A rack drive must leave its machine as one unit, pinion included, towards the motor. This piece joins the reducer to the machine's plate. 120 a year.

Datum: the output axis at the reducer's face; z points to the pinion.
- The plate fills z -19 to 0 and has a 150 mm square window. Four M10 threads, 184 (x) by 100 (y), are reached from the motor's side.
- Reducer: body 120 mm, spigot 90 mm, four M8 threads on a 108 mm circle, at 45 degrees.
- The pinion starts at z = 18 and is up to 102 mm across its tips.
- Tooth mesh is set along y, at least 2.5 mm each way, by two M8 screws at x = ±60, z = -26.5, coming from +y.
- Peak: 7.9 kN at the pinion, 355 N m.

The pinion has to pass the window, so the mount does too. A 140 mm square boss goes through with 5 mm to spare on each side, and a 15 mm flange stays on the motor's side.

The reducer sits in a 124 mm pot against a 15 mm floor and is centred by a 90 mm bore. That floor ends 3 mm short of the pinion. The larger pinion sweeps over the reducer's screws, so their heads are sunk 8.5 mm.

Slots 17 mm long for the M10 screws give 3.5 mm of mesh either way. Two blind M8 threads in the flange's edge take the setting screws.

Pot, bore and flange face must be true to each other, or the pinion runs askew on its rack. I mill it from a block of 6061-T6, which cuts fast and keeps the unit light to handle. At 120 a year a casting tool wouldn't pay.

The model, in CadQuery:

```python
"""Drive mount. Its boss reaches through a window, so that gearmotor and pinion come out with it once the four M10 screws and the setting screws are out.
Here z = 0 is the flange's face on the motor's side; the brief's datum, the reducer's face, lies at z = 34."""

import cadquery as cq

SIDES = (-1, 1)
PITCH = {4: 0.7, 5: 0.8, 6: 1, 8: 1.25, 10: 1.5, 12: 1.75, 16: 2, 20: 2.5}
CLEARANCE = {4: 4.5, 5: 5.5, 6: 6.6, 8: 9, 10: 11, 12: 13.5, 16: 17.5, 20: 22}
COUNTERBORE = {5: 9.5, 6: 11, 8: 15, 10: 18}
TRAVEL_REDUCER = {"spigot": 90, "circle": 108, "screw": 8}  # with taper roller bearings for an overhung pinion
LEAD_IN = 0.5
SKIM = 1
PLATE_T = 20
FACED_T = PLATE_T - SKIM
DRIVE_L, DRIVE_W, DRIVE_T, DRIVE_BOSS, DRIVE_POT, DRIVE_SCREWS = 220, 140, 15, 140, 124, (184, 100)
DRIVE_FACE = DRIVE_T + FACED_T  # the reducer stands that deep in its mount
DRIVE_H = DRIVE_FACE + DRIVE_T
DRIVE_SLOT_L = 17
MESH_SCREW_SPAN = 120
MESH_SCREW, MESH_DEPTH = 8, 18


def tapped_hole(screw, depth, point):
    """A blind tapped hole that runs along -y from that point, with the drill that goes ahead of the tap."""
    pilot = round(screw - PITCH[screw] + 0.01, 1)
    pilot_depth = depth + 2 * PITCH[screw]
    return (
        cq.Workplane("XY", origin=point)
        .polyline([
            (0, 0),
            (screw / 2, 0),
            (screw / 2, -depth),
            (pilot / 2, -depth),
            (pilot / 2, -pilot_depth),
            (0, -pilot_depth - 0.3 * pilot),
        ])
        .close()
        .revolve(360, (0, 0), (0, 1))
    )


# Flange and boss, with the pot for the reducer and the bore for its spigot
mount = (
    cq.Workplane("XY")
    .box(DRIVE_L, DRIVE_W, DRIVE_T, centered=(True, True, False))
    .union(cq.Workplane("XY").box(DRIVE_BOSS, DRIVE_W, DRIVE_H, centered=(True, True, False)))
    .cut(cq.Workplane("XY").circle(DRIVE_POT / 2).extrude(DRIVE_FACE))
    .cut(cq.Workplane("XY").circle(TRAVEL_REDUCER["spigot"] / 2).extrude(DRIVE_H))
)
mount = mount.edges("%CIRCLE").edges(cq.selectors.RadiusNthSelector(0)).edges("<Z").chamfer(LEAD_IN)

# Slots for the flange's screws
mount = mount.cut(
    cq.Workplane("XY")
    .rarray(*DRIVE_SCREWS, 2, 2)
    .slot2D(DRIVE_SLOT_L, CLEARANCE[10], 90)
    .extrude(DRIVE_T)
)

# Counterbored holes for the reducer's screws
mount = (
    mount.faces(">Z")
    .workplane(origin=(0, 0, DRIVE_H))
    .polarArray(TRAVEL_REDUCER["circle"] / 2, 45, 360, 4)
    .cboreHole(CLEARANCE[TRAVEL_REDUCER["screw"]], COUNTERBORE[TRAVEL_REDUCER["screw"]], 8.5, DRIVE_T)
)

# Tapped holes for the screws that set the mesh
for s in SIDES:
    mount = mount.cut(tapped_hole(MESH_SCREW, MESH_DEPTH, (s * MESH_SCREW_SPAN / 2, DRIVE_W / 2, DRIVE_T / 2)))

result = mount
```
